A small worm drive turns the inspection camera. The motor carries one end of the worm; this part must carry the other and take its end thrust.

Datum: the mounting floor, and the axis of a 6 mm hole, 6 deep, in it. The worm's axis runs 3 above the floor and crosses the hole's axis. Under the worm the floor is cut 2 lower. The worm's end face, 9.6 across, stands 2.25 from the hole's axis. A 3 mm steel pin sticks out 3 from it. Above, the wheel's rim passes 7.1 over the floor at the near side of the post.

The worm turns at 250 rpm, greased, in dry gas. Thrust reaches 120 N when the wheel's clutch slips. There is little room to adjust anything once the motor is clamped. 240 a year.

The pin and the worm's face both rub on this part, so it is phosphor bronze against steel. It is turned from bar, then milled and cross-drilled.

The post is 5.94 across, 5.5 deep in its hole and 6.5 high, which leaves 0.6 under the wheel's rim. A flat 2.2 from its axis faces the worm with 0.05 of play and takes the thrust. It starts 2 below the floor, to meet the worm's lower half. Up to 25 mm² bear, so 120 N gives about 5 MPa.

A 3.03 hole, 3 above the floor, runs right through and takes the pin.

The foot is plain, with no shoulder. The post can therefore turn, rise and sink in its hole until the pin has lined it up, and retaining compound then fixes it. A foot of 6, as long as the hole is deep, couldn't sink, and a pin that sits more than the 0.015 of play a side too low would bind. So the foot is 5.5 long, which leaves 0.5 below it. On the hole's floor the post lies that much too low, and the fitter lifts it to let the pin in. A 0.3 chamfer leads the foot into its hole.

CAD program (CadQuery, mm):

```python
"""Worm post. The bearing of a worm's free end: the hole takes its pin and the flat its thrust; z = 0 is the floor beside the motor."""

import cadquery as cq

SLIP = 0.06  # play of a spigot, taken off the shaft
WORM_PIN = (3, 6)
WORM_POST_D, WORM_POST_FLAT, WORM_POST_SUNK, WORM_POST_TOP = 6, 2.2, 5.5, 6.5  # the hole is 6 deep, so that the post can sink to a low pin
MINI_MOTOR = (12, 10, 28)
MINI_SEAT = 2
MOTOR_FLOOR = MINI_MOTOR[1] / 2 - MINI_SEAT

r = (WORM_POST_D - SLIP) / 2
post = (
    cq.Workplane("XY", origin=(0, 0, -WORM_POST_SUNK))
    .circle(r)
    .extrude(WORM_POST_SUNK + WORM_POST_TOP)
    .faces("<Z")
    .chamfer(0.3)
)
flat = cq.Workplane("XY", origin=(WORM_POST_FLAT, 0, -MINI_SEAT)).box(
    r, 3 * r, WORM_POST_TOP + MINI_SEAT, centered=(False, True, False)
)
pin_hole = (
    cq.Workplane("YZ", origin=(0, 0, MOTOR_FLOOR))
    .circle((WORM_PIN[0] + 0.03) / 2)
    .extrude(2 * r, both=True)
)

result = post.cut(flat).cut(pin_hole)
```
